The small rollers of a belt conveyor turn on axles that stand still. Datum: the middle of the roller.
- The axle sits between two plates, 154 mm apart inside, and is held by an M4 screw through each.
- The roller is 152 mm long, with a 13 mm bore and a 688 bearing (8 x 16 x 5 mm) flush with each end. The bearing's inner ring is 10.6 mm across outside.
- The inner rings stand still, must slip on by hand, and need a little end play.
- Worst load: on a jammed belt the drive's peak torque, 20 N m on a drum 50 mm across, pulls with 800 N in both runs, so each bearing carries 800 N.
- Dry halls; nobody will oil or paint it.
- Thirty a year.

Bright bar of stainless 303, 10 mm across, needs no coating and cuts cleanly, so only the ends are turned. The length is 154 mm, which fills the space between the plates.

Each end steps down to a 7.99 mm journal, a slip fit in the 8 mm ring. The shoulders stand 70.75 mm from the middle and the bearings start at 71 mm, which leaves 0.25 mm of play at each end. The 10 mm body touches only the inner ring, whose outside is 10.6 mm.

An M4 thread, 12 mm deep, goes into each end. That hollows the journal, so I check it there: 800 N acts 3.5 mm from the plate, 2.8 N m on a section modulus of 47 mm³, or 60 MPa. The steel takes several times that.

The part in build123d (millimetres):

```python
"""Axle."""

from collections import namedtuple
from build123d import *

UP = (0, 0, 1)
DOWN = (0, 0, -1)
RIGHT = (1, 0, 0)
BED_W = 154
ROLLER_L = 152
AXLE_D = 10
AXLE_THREAD = 12
Bearing = namedtuple("Bearing", "bore outside width split")
B688 = Bearing(8, 16, 5, 10.6)
END_PLAY = 0.5


def at(x, y, z, up=UP, along=None):
    """A place whose z axis points to up; on an upright face its y axis is plumb."""
    return Plane((x, y, z), along or (RIGHT if up in (UP, DOWN) else Vector(UP).cross(Vector(up))), up).location


def drill(places, d, depth=None):
    with Locations(*places):
        Hole(d / 2, depth)


def outline(points, r=0):
    with BuildSketch() as sketch:
        with BuildLine():
            FilletPolyline(*points, radius=r, close=True) if r else Polyline(*points, close=True)
        make_face()
    return sketch.sketch


def spin(profile, place=Location(), mode=Mode.ADD):
    """Revolves a closed profile of (diameter, z) about z."""
    revolve(place * (Plane.XZ * outline([(d / 2, z) for d, z in profile])), Axis.Z.located(place), mode=mode)


def both_ends(profile):
    return profile + [(d, -z) for d, z in profile[::-1]]


def axle(end):
    seat, journal = ROLLER_L / 2 - B688.width - END_PLAY / 2, B688.bore - 0.01  # seats g6: the inner rings stand still
    spin(both_ends([(AXLE_D, seat), (journal, seat), (journal, end - 0.3), (journal - 0.6, end), (0, end)]))


end = BED_W / 2
with BuildPart() as piece:
    axle(end)
    drill([at(0, 0, end), at(0, 0, -end, DOWN)], 4, AXLE_THREAD)

result = piece.part
```
